All three contact arms of a 75 A, 415 V circuit breaker must move together, yet stay insulated from each other. One bar does this. Datum: its turning axis with contacts closed; x points away from the contacts, y along the axis.

- Turns 24° in 10.25 mm bores through 2 mm partitions at y ±14.4. Slots let the bar into the bores from above; tongues on the cover then close them.
- Copper arms, 3.04 mm thick, at y 0 and ±25, pivot on 3 mm pins at x -13.5.
- Two 0.91 mm links at y ±2.35 on the middle pin drive the bar.
- Each arm's spring, 7 mm outside and 2.9 N/mm, seats at x -1, 5.1 mm below the axis. It is compressed 4.1 mm, or 9.5 mm when a fault throws the arm 24° further.
- While the contacts are open, the spring holds each arm's heel against the bar at x -7, 3 to 5 mm below the axis. An arm thrown the full 24° lands with its tail on the bar, behind the axis and level with it.
- Opening ends on case stops 9 mm below the axis.
- Steel cheeks stand 20 mm apart around the middle pole.
- Arcs burn nearby; -25 to 70 °C.
- Yearly quantity: 200,000.

The bar links three live poles beside the arcs, so it must insulate and must not soften. It is compression moulded in filled phenolic. Two side pins in the mould core the 3.1 mm holes for the arm pins.

Each pole has a block 14 mm wide, with a slot of about 3.5 mm that guides the arm. The middle slot widens to 6 mm at the pin to take the two links as well.

Round pockets hold the springs, which push with up to 2.9 x 9.5 = 28 N each. The pockets are widened toward the top, because the springs lean as the arms lift.

Between the blocks run 10 mm journals. Just outside the partitions they grow into 12.6 mm collars, which cover the bores by about 1.2 mm all round and lengthen the surface path between poles.

The lower rear edge of each block is the stop. It lies 8 mm behind and 6.3 mm below the axis, and reaches 9 mm below it after 24°.

The model, in CadQuery:

```python
"""Crossbar."""

import cadquery as cq

WIDTH = 75
PITCH = 25
POLES = (-PITCH, 0, PITCH)
PARTITION = 2
MIDDLE = 26.8
DRAFT = 0.6
THIN = 0.91
ARM_T = 3.04
CRANK = 13.5
PIVOT = 3
PLAY = 0.1
CROSSBAR_D = 10
BLOCK_W = 14
BLOCK_LOW = -6.3
BLOCK_BACK = 8
HEEL_X = 6.5
LOWER_Y = 2.35
TAIL_SPRING = 12.5
TAIL_SEAT = 6.9
POCKET_Z = -5.1

OUTER_Y = MIDDLE / 2 + PARTITION
CONTACT_SPRING = (0.75, 7, 4.5, 16.1, TAIL_SEAT - POCKET_Z)


def drafted(profile, z0, z1, draft):
    """Extrude a profile from z0 to z1, narrower toward z1."""
    body = profile.extrude(abs(z1 - z0), taper=draft)
    if z1 < z0:
        body = body.rotate((0, 0, 0), (1, 0, 0), 180)
    return body.translate((0, 0, z0))


def prism(x0, x1, width, z0, z1, ys=(0,), r=0, draft=DRAFT):
    """Drafted blocks or pockets, one at each y: to size at z0, narrower toward z1."""
    way = 1 if z1 > z0 else -1
    plan = cq.Workplane("XY").pushPoints([((x0 + x1) / 2, way * y) for y in ys])
    if r:
        plan = plan.rect(abs(x1 - x0) - 2 * r, width - 2 * r).offset2D(r)
    else:
        plan = plan.rect(abs(x1 - x0), width)
    return drafted(plan, z0, z1, draft)


def boss(d, z0, z1, points=((0, 0),), draft=DRAFT):
    """Drafted bosses or cored holes: to size at z0, narrower toward z1."""
    way = 1 if z1 > z0 else -1
    plan = cq.Workplane("XY").pushPoints([(x, way * y) for x, y in points]).circle(d / 2)
    return drafted(plan, z0, z1, draft)


pocket, width = TAIL_SPRING - CRANK, CONTACT_SPRING[1] + 0.8
neck, inner, outer = CROSSBAR_D / 2, BLOCK_W / 2, PITCH - BLOCK_W / 2

# journals, with collars that cover their slots
journals = (
    cq.Workplane("XY")
    .polyline([
        (0, inner - 0.7),
        (neck, inner - 0.5),
        (neck, OUTER_Y + 0.5),
        (neck + 1.3, OUTER_Y + 0.6),
        (neck + 1.3, outer + 0.3),
        (0, outer + 0.5),
    ])
    .close()
    .revolve(360, (0, 0, 0), (0, 1, 0))
    .mirror("XZ", union=True)
)

pivot_bore = (
    cq.Workplane("XZ")
    .center(-CRANK, 0)
    .circle((PIVOT + PLAY) / 2)
    .extrude(WIDTH / 2, both=True)
)

crossbar = (
    journals
    .union(prism(-CRANK - 4, BLOCK_BACK, BLOCK_W, 0, BLOCK_LOW, POLES))
    .union(prism(-CRANK - 4, 5.6, BLOCK_W, 0, 1.6, POLES))
    .union(prism(-CRANK - 4, -CRANK + 4, BLOCK_W, 0, 4, POLES))
    .cut(prism(-CRANK - 5, HEEL_X - CRANK + 0.08, ARM_T + 0.5, 4, BLOCK_LOW, POLES))
    .cut(prism(-CRANK - 5, BLOCK_BACK, ARM_T + 0.5, 4, 0, POLES))
    .cut(prism(-CRANK - 5, -CRANK + 4.8, 2 * LOWER_Y + THIN + 0.4, 4, BLOCK_LOW))
    .cut(boss(width, 2, POCKET_Z, [(pocket, y) for y in POLES], draft=2))
    .cut(prism(pocket - width / 2 - 0.1, pocket + width / 2 + 1.3, width + 0.2, 2, POCKET_Z + 1.5, POLES, r=3))  # the spring leans as the arm lifts
    .cut(pivot_bore)
)

result = crossbar
```
